Beside the link that bends a robot's knee, a bearing carrier must take up to 18 kN along the thigh, either way, from a bush 28 mm outside and 12 mm long. From the hip's roll axis (x forward, y left, z up) the knee's axis lies along y at x 0, z -375; the thigh's frame gives a flat at y 24.5, x -14 to 30, from z -312 up to a wall at z -275.5, and the piece has to fit between a washer at y 24.3 and the moving link at y 37.3. A 22 mm pin on the shin circles the knee at 34 mm radius, from 15 degrees forward of straight up, round the front, to 15 degrees forward of straight down, and must be stopped within about a degree past each end, the lower stop bearing some 3 kN when the unpowered robot rests on it. Yearly need: 4,000.

The pin's inner edge passes 23 mm from the knee's axis, so I keep the eye's radius to 20.5 mm. That leaves 6.5 mm beside the bore: 18,000 / (2 x 6.5 x 12) = 115 MPa on average, and more at the bore's edge. I therefore choose 42CrMo4, milled from both faces, 12 mm thick like the bush.

The pin travels round the front, so the body hooks round behind it, with a stop at each end of the travel. Each stop has a hollow that fits the pin, with gaps of 0.6 mm at the straight end and 0.1 mm at the bent end. The knee stops 1.0 and 0.2 degrees past its travel, on a curved face rather than an edge.

The hook is stressed more than the eye. Behind the upper stop it narrows to 25 mm, and its middle lies 13 mm behind the line of the pull. That gives 18,000 x 13 / (12 x 25² / 6) = 187 MPa in bending and 18,000 / (12 x 25) = 60 MPa along it, 247 MPa together, and more at the hollow's edge. So the steel must be quenched and tempered; it then yields at 650 MPa or more.

Two 10 mm dowels, 16 mm apart, carry the pull, 9 kN each. As the pull passes 8 mm beside them, it adds 18 x 8 / 16 = 9 kN crosswise, so each bears 12.7 kN, or 162 MPa in shear. Four M6 screws clamp. Their heads are sunk and end at y 36.2, clear of the link.

CAD program (FreeCAD, mm):

```python
"""Knee cheek. It hooks round the way of the shin's pin, and stops it just past both ends of the knee's travel. The robot sinks onto its lower horn when the drives are off."""

import math
import FreeCAD as App
import Part
from FreeCAD import Vector

THIGH = 375  # hip roll axis to knee
Y = Vector(0, 1, 0)
KNEE_TRAVEL = (-15, 135)


def belt(*wheels):
    """The outline of a belt laid anticlockwise round wheels (u, v, radius); a negative radius is a hollow, 0 a corner."""
    normals, ends = [], []
    for (u0, v0, r0), (u1, v1, r1) in zip(wheels, wheels[1:] + wheels[:1]):
        normals.append(math.atan2(v1 - v0, u1 - u0) - math.acos((r0 - r1) / math.hypot(u1 - u0, v1 - v0)))
    for i, (u, v, r) in enumerate(wheels):
        wrap = (normals[i] - normals[i - 1]) % math.tau - (math.tau if r < 0 else 0)
        turns = [normals[i - 1] + wrap * f for f in ((0, 0.5, 1) if r else (0,))]
        ends.append([Vector(u + r * math.cos(t), 0, v + r * math.sin(t)) for t in turns])
    return joined(ends)


def joined(ends):
    """The face inside corners (one point) and arcs (three points), with straight lines between them."""
    edges = []
    for here, following in zip(ends, ends[1:] + ends[:1]):
        if len(here) == 3:
            edges.append(Part.Arc(*here).toShape())
        if (following[0] - here[-1]).Length > 1e-6:
            edges.append(Part.LineSegment(here[-1], following[0]).toShape())
    return Part.Face(Part.Wire(edges))


def polar(r, angle, u=0, v=0):
    return u + r * math.cos(math.radians(angle)), v + r * math.sin(math.radians(angle))


def rod(d, x, z, y0, y1):
    return Part.makeCylinder(d / 2, y1 - y0, Vector(x, y0, z), Y)


CLEAR = {6: 6.6}
COUNTERBORE = {6: 11}
DOWEL_PLAY = 0.02
LEAD_IN = 0.5

KNEE_CRANK = 34
KNEE_LEAD = 30
KNEE_CHEEK = (24.5, 36.5)
KNEE_EYE = 20.5
KNEE_BUSH = (25, 28, 12)
KNEE_POST = 22
THIGH_BLOCK = (-14, 30, -312, -293)
CHEEK_TOP = -276
CHEEK_DOWEL, CHEEK_DOWELS = (10, 24), [(8, -285), (8, -301)]
CHEEK_STOP_GAPS = (0.6, 0.1)  # from the shin's pin to the cheek's stops, with the knee straight and fully bent
CHEEK_SCREW, CHEEK_GRIP = 6, 8.4
CHEEK_SCREWS = [(x, z) for x in (-6.5, 22.5) for z in (-284, -305)]

x0, x1, z0, _ = THIGH_BLOCK
y0, y1 = KNEE_CHEEK
straight, bent = [(*polar(KNEE_CRANK, 90 - KNEE_LEAD - end, 0, -THIGH), -KNEE_POST / 2 - gap) for end, gap in zip(KNEE_TRAVEL, CHEEK_STOP_GAPS)]
profile = belt((x1 - 3, CHEEK_TOP - 3, 3), (x0 + 3, CHEEK_TOP - 3, 3), (-20, -314, -6), (-21, -349, 18), (-6, -419, 7), bent,
               (0, -THIGH, KNEE_EYE), straight, (x1 - 10, z0 - 4, 10))
cheek = profile.translated(Vector(0, y0, 0)).extrude(Vector(0, y1 - y0, 0))

# A bore for the bush, with its lead-in
cheek = cheek.cut(rod(KNEE_BUSH[1], 0, -THIGH, y0 - 1, y1 + 1))
cheek = cheek.cut(Part.makeCone(KNEE_BUSH[1] / 2, KNEE_BUSH[1] / 2 + LEAD_IN, LEAD_IN, Vector(0, y1 - LEAD_IN, -THIGH), Y))

for x, z in CHEEK_DOWELS:
    cheek = cheek.cut(rod(CHEEK_DOWEL[0] + DOWEL_PLAY, x, z, y0 - 1, y1 + 1))

# Clearance holes for the screws, with counterbores
for x, z in CHEEK_SCREWS:
    cheek = cheek.cut(rod(CLEAR[CHEEK_SCREW], x, z, y0 - 1, y1 + 1))
    cheek = cheek.cut(rod(COUNTERBORE[CHEEK_SCREW], x, z, y0 + CHEEK_GRIP, y1 + 1))

result = cheek.removeSplitter()
Part.show(result)
```
